Inside a robot's forearm, a 60 mm servo motor drives a toothed belt that runs along the arm, and this part carries the motor and lets the belt be tightened. From the motor's axis, the forearm offers four M4 threads at 22 mm along and 43.5 mm across, on two machined ledges within a space 78 mm long and 104 mm wide. The motor has a 50 mm pilot, 3 mm high, and four M4 screw holes on a 70 mm circle, set at 45 degrees. The belt pulls with up to 90 N besides its preload, and the centre distance must adjust by 2 mm each way. 600 a year.

One flat plate can hold the motor and do the tightening. I cut it by laser from 5 mm S235, 68 × 99 mm, which leaves room to slide within the ledges.

The four slots are 4.5 mm wide and let the plate move 4 mm along the belt. The fitter pulls the motor back and tightens the screws, so no separate tensioner is needed. Even at only 2 kN a screw and a friction of 0.1, the four M4 screws hold 800 N, which leaves 710 N beyond the 90 N pull for the belt's preload.

A 50.2 mm hole centres the motor's pilot, which ends inside the plate's thickness. The motor's screws go into four M4 threads tapped through the plate, so there are no nuts to reach inside the arm. Drilling and tapping follow the laser, and zinc plating guards the steel.

The model, in build123d:

```python
"""Wrist motor plate."""

import math
from typing import NamedTuple
from build123d import *

class Holes(NamedTuple):
    """A pattern that goes in against the normal of its face. kind: drill, ream or tap (both blind), ream through or tap through."""
    face: Plane
    spots: list
    d: float
    depth: float
    kind: str = "drill"
    sink: tuple = ()  # counterbore: diameter, depth
    pitch: float = 0  # if not coarse


class Seat(NamedTuple):
    """A stepped bore: (diameter, depth) from the mouth inward. The steps listed in fits are H7 and have a lead-in."""
    face: Plane
    steps: list
    fits: tuple = ()
    lead: float = 0.8


class Flat(NamedTuple):
    """A machined face under so much stock: round (diameter), bounded (width, height, corner radius) or open (width, height)."""
    face: Plane
    size: tuple
    stock: float


class Track(NamedTuple):
    """A slot with round ends along a circle, which runs so many degrees each way from its middle."""
    face: Plane
    r: float
    middle: float
    half: float
    width: float
    depth: float


class Motor(NamedTuple):
    frame: float
    flange: float
    stator: float  # lengths behind the mounting face: to the brake, to the encoder, to the end
    brake: float
    length: float
    pilot: float
    pilot_height: float
    pcd: float
    screw: float
    shaft: float
    reach: float  # shaft end before the mounting face
    key: tuple
    plug: tuple  # width, height


def up(z, x=0, y=0):
    return Plane((x, y, z), (1, 0, 0), (0, 0, 1))


def polar(r, angle):
    return r * math.cos(math.radians(angle)), r * math.sin(math.radians(angle))


def ring(circle, count, *_):
    """Evenly spaced spots that straddle the face's x axis."""
    return [polar(circle / 2, (k + 0.5) * 360 / count) for k in range(count)]


def grid(xs, ys):
    return [(x, y) for x in xs for y in ys]


def corners(x, y):
    return grid((-x, x), (-y, y))


PITCH = {3: 0.5, 4: 0.7, 5: 0.8, 6: 1, 8: 1.25, 10: 1.5, 12: 1.75}  # ISO 261 coarse
CLEAR = {3: 3.4, 4: 4.5, 5: 5.5, 6: 6.6, 8: 9, 10: 11, 12: 13.5}  # ISO 273 medium
REAM_ROOM = 1  # drilled depth under a blind reamed hole
SERVO_60 = Motor(60, 7, 76, 104, 126, 50, 3, 70, 4, 14, 30, (5, 5, 16), (15, 7))  # the 60 mm servo motor
WRIST_PLATE, WRIST_PLATE_T, PLATE_SLOTS, SLOT_TRAVEL = (68, 99, 5), 5, corners(22, 43.5), 4


def outline(points):
    """A sketch through (x, y) or (x, y, corner radius)."""
    clockwise = sum((b[0] - a[0]) * (b[1] + a[1]) for a, b in zip(points, [*points[1:], points[0]])) > 0
    with BuildSketch() as sketch:
        Polygon(*[p[:2] for p in (points[::-1] if clockwise else points)], align=None)
        for x, y, radius in [p for p in points if len(p) > 2]:
            fillet(sketch.vertices().sort_by_distance((x, y, 0))[0], radius)
    return sketch.sketch


def oblong(x0, x1, y0, y1, radius=0):
    return outline([(x, y, radius) if radius else (x, y) for x, y in ((x0, y0), (x1, y0), (x1, y1), (x0, y1))])


def panel(width, height, radius=0):
    return oblong(-width / 2, width / 2, -height / 2, height / 2, radius)


def disc(d, x=0, y=0):
    with BuildSketch() as sketch:
        with Locations((x, y)):
            Circle(d / 2)
    return sketch.sketch


def revolved(points, plane=Plane.XY):
    """The (radius, height) outline turned about the plane's normal."""
    with BuildPart() as body:
        revolve(Plane.XZ * outline(points), Axis.Z)
    return plane * body.part


def prism(plane, sketch, low, high, edge=0):
    with BuildPart() as body:
        extrude(Plane.XY.offset(low) * sketch, high - low)
        if edge:
            fillet(body.edges().group_by(Axis.Z)[0] + body.edges().group_by(Axis.Z)[-1], edge)
    return plane * body.part


def pitch_of(holes):
    return holes.pitch or PITCH[holes.d]


def hole_steps(holes):
    """(diameter, depth) of each hole; a blind thread is drilled three pitches deeper."""
    steps = [holes.sink] if holes.sink else []
    steps.append((holes.d, holes.depth))
    if holes.kind == "tap":
        steps.append((round(holes.d - pitch_of(holes), 1), holes.depth + 3 * pitch_of(holes)))
    if holes.kind == "ream":
        steps.append((round(holes.d - 0.2, 1), holes.depth + REAM_ROOM))
    return steps


def bore_outline(steps, fits=(), lead=0, above=0):
    points, top = [(0, above)], above
    for k, (d, depth) in enumerate(steps):
        mouth = min(top, 0)
        if k in fits:
            points += [(d / 2 + lead, top)] * (top > mouth) + [(d / 2 + lead, mouth), (d / 2, mouth - lead)]
        else:
            points.append((d / 2, top))
        points.append((d / 2, top := -depth))
    return points + [(0, top)]


def arc_slot(track):
    with BuildSketch() as slot:
        with BuildLine(mode=Mode.PRIVATE) as middle:
            CenterArc((0, 0), track.r, track.middle - track.half, 2 * track.half)
        SlotArc(middle.edge(), track.width)
    return slot.sketch


def machine(*features):
    """Cuts flats, seats, tracks and holes from the part that is being built."""
    for feature in features:
        if isinstance(feature, Flat):
            sketch = disc(*feature.size) if len(feature.size) == 1 else panel(*feature.size)
            add(prism(feature.face, sketch, 0, feature.stock + 0.5), mode=Mode.SUBTRACT)
        elif isinstance(feature, Seat):
            add(revolved(bore_outline(feature.steps, feature.fits, feature.lead), feature.face), mode=Mode.SUBTRACT)
        elif isinstance(feature, Track):
            add(prism(feature.face, arc_slot(feature), -feature.depth, 0), mode=Mode.SUBTRACT)
        else:
            hole = revolved(bore_outline(hole_steps(feature), above=0.2))
            add([feature.face * Pos(*spot) * hole for spot in feature.spots], mode=Mode.SUBTRACT)


def motor_plate_flat(size, motor, slots, thread, turn):
    """A plate that slides on its screws to tighten the belt"""
    with BuildSketch() as flat:
        RectangleRounded(*size)
        Circle(motor.pilot / 2 + 0.1, mode=Mode.SUBTRACT)
        with Locations(*slots):
            SlotCenterToCenter(SLOT_TRAVEL, CLEAR[thread], rotation=turn, mode=Mode.SUBTRACT)
    return flat.sketch


def motor_taps(motor, thickness):
    return Holes(up(thickness), ring(motor.pcd, 4), motor.screw, thickness, "tap through")


def wrist_plate_flat():
    return motor_plate_flat(WRIST_PLATE, SERVO_60, PLATE_SLOTS, 4, 0)


with BuildPart() as plate:
    extrude(wrist_plate_flat(), WRIST_PLATE_T)
    machine(motor_taps(SERVO_60, WRIST_PLATE_T))

result = plate.part
```
